The head that tilts a glass pane is built on two side plates; this is one of them. Datum is the tilt axis, with the pane upright, x toward the glass and z up. A boss of 56 mm outside diameter passes through both plates on the axis and turns with them. A tilt link 60 mm wide runs between them to a 30 mm pin at x = 29, z = 95.5, and pulls with up to 148 kN, shared by the pair. In front, a cross plate 140 mm high, centred on the axis, stands at x = 66 and carries 800 kg of glass at x = 527. The whole head swings between cheeks 100 mm apart. 400 a year.

Link and cheeks leave 20 mm for each side plate and the pin's ends. I take 12 mm of laser-cut S355, with inner faces 62 mm apart. The pin then presses on its hole with 74,000 / (30 × 12) = 206 MPa, which S355 bears. The rim round the hole is 15 mm wide. It would tear along two lines that start 40° either side of the pull, each 17 mm long, and there it shears at 74,000 / (2 × 17 × 12) = 181 MPa, where S355 yields at 205.

The front edge is straight and 140 mm long, to match the cross plate it is welded to. There the pane bends each plate with 1.8 kN m, or 46 MPa. From that edge the outline wraps round the link pin and the boss, where nearly 16 mm of plate stays outside the hole. The boss hole is 56.3 mm, so the boss slips in for welding. The pin hole is reamed afterwards, in line with its twin, or the link would bind.

The part in CadQuery (millimetres):

```python
"""Carrier side, drawn flat: y here is the brief's z, and the plate's thickness runs along z."""

import math
import cadquery as cq


def polar(radius, angle, centre=(0, 0)):
    return centre[0] + radius * math.cos(math.radians(angle)), centre[1] + radius * math.sin(math.radians(angle))


def bearing(a, b):
    return math.degrees(math.atan2(b[1] - a[1], b[0] - a[0]))


boom_angle = 12.5
plate_t = 12
weld_gap = 0.3
pin_d = 30
link_boss_d = 56
tilt_at = (1553, 71)
crank_tip = (1602, 158)
crank = polar(math.dist(tilt_at, crank_tip), bearing(tilt_at, crank_tip) + boom_angle)
carrier_nose = 66
carrier_low = -70


def wrap(*discs):
    """The outline of a string laid anticlockwise round discs (x, y, r); r = 0 is a corner, r < 0 a hollow."""
    runs = []
    for a, b in zip(discs, discs[1:] + discs[:1]):
        out = bearing(a, b) - math.degrees(math.acos((a[2] - b[2]) / math.dist(a[:2], b[:2])))
        runs.append((polar(a[2], out, a), polar(b[2], out, b)))
    outline = cq.Workplane("XY").moveTo(*runs[0][0])
    for (_, end), (onward, _), disc in zip(runs, runs[1:] + runs[:1], discs[1:] + discs[:1]):
        outline = outline.lineTo(*end)
        if disc[2]:
            outline = outline.tangentArcPoint(onward, relative=False)
    return outline.close()


result = (
    wrap((-10, carrier_low + 30, 30), (carrier_nose, carrier_low, 0), (carrier_nose, 70, 0), (*crank, 30), (-5, 88, 24), (0, 0, 44))
    .moveTo(0, 0)
    .circle((link_boss_d + weld_gap) / 2)
    .moveTo(*crank)
    .circle(pin_d / 2)
    .extrude(plate_t)
)
```
